- Plain bearing for the end of a pasta cutter's roller. At one end of the roller it also sets the endwise position.
- Datum: inner face of the side plate, outward positive.
- Plate: 1.21 mm thick, with an 11.00 mm reamed hole. The bush must stay put without a fastener.
- Journal: 7.94 mm across.
- Roller shoulder: 10.5 mm across, at -0.825 mm, with a small radius in its corner.
- Retaining clip on the journal: inner face at 3.625 mm.
- Total endwise float between shoulder and clip: 0.05 mm nominal.
- A neighbouring bush sits 17 mm away.
- Load: 300 N radial at up to 150 rpm, for 30 minutes, with a little food-grade grease.
- 120,000 a year.

Shoulder and clip stand 4.45 mm apart, so the bush is 4.4 mm long overall: a 0.8 mm flange inside the plate and 3.6 mm outward from it. The overall length sets the float. It and the flange's thickness are each held within 0.02 mm either way, measured from the flange's thrust face.

Phosphor bronze suits a slow, greased journal. With an 8 mm bore and about 4.1 mm of full bearing length, 300 N gives 9 MPa, at a sliding speed of only 0.06 m/s. The bore leaves 0.06 mm of running play before pressing, which takes up a good part of it: a ring only as long as the plate is thick would close by about 0.04 mm at the bore. The rest of the bush stiffens it, so on nominal sizes at least about 0.02 mm of play is left.

The seat is 11.05 mm, a 0.05 mm press fit in the plate, with a 0.3 mm chamfer to start it. The 13.5 mm flange stops the bush against the plate and leaves 3.5 mm to its neighbour's. A chamfer at the flange end of the bore clears the radius at the roller's shoulder. The bush is turned and reamed from bar, with bore, seat and thrust faces in one chucking.

The part in CadQuery (millimetres):

```python
"""Roller bush."""

import cadquery as cq

CHAMFER = 0.3
ROLLER_BUSH = (8, 11, 3.6, 13.5, 0.8, 0.05)


def bush(bore, outside, length, flange_d, flange_t, grip):
    return (
        cq.Workplane("XY")
        .circle((outside + grip) / 2)
        .extrude(length)
        .faces(">Z")
        .edges()
        .chamfer(CHAMFER)
        .faces("<Z")
        .workplane()
        .circle(flange_d / 2)
        .extrude(flange_t)
        .faces("<Z")
        .workplane()
        .cskHole(bore, bore + 2 * CHAMFER, 90)  # the chamfer clears the radius at a shoulder
    )


result = bush(*ROLLER_BUSH)
```
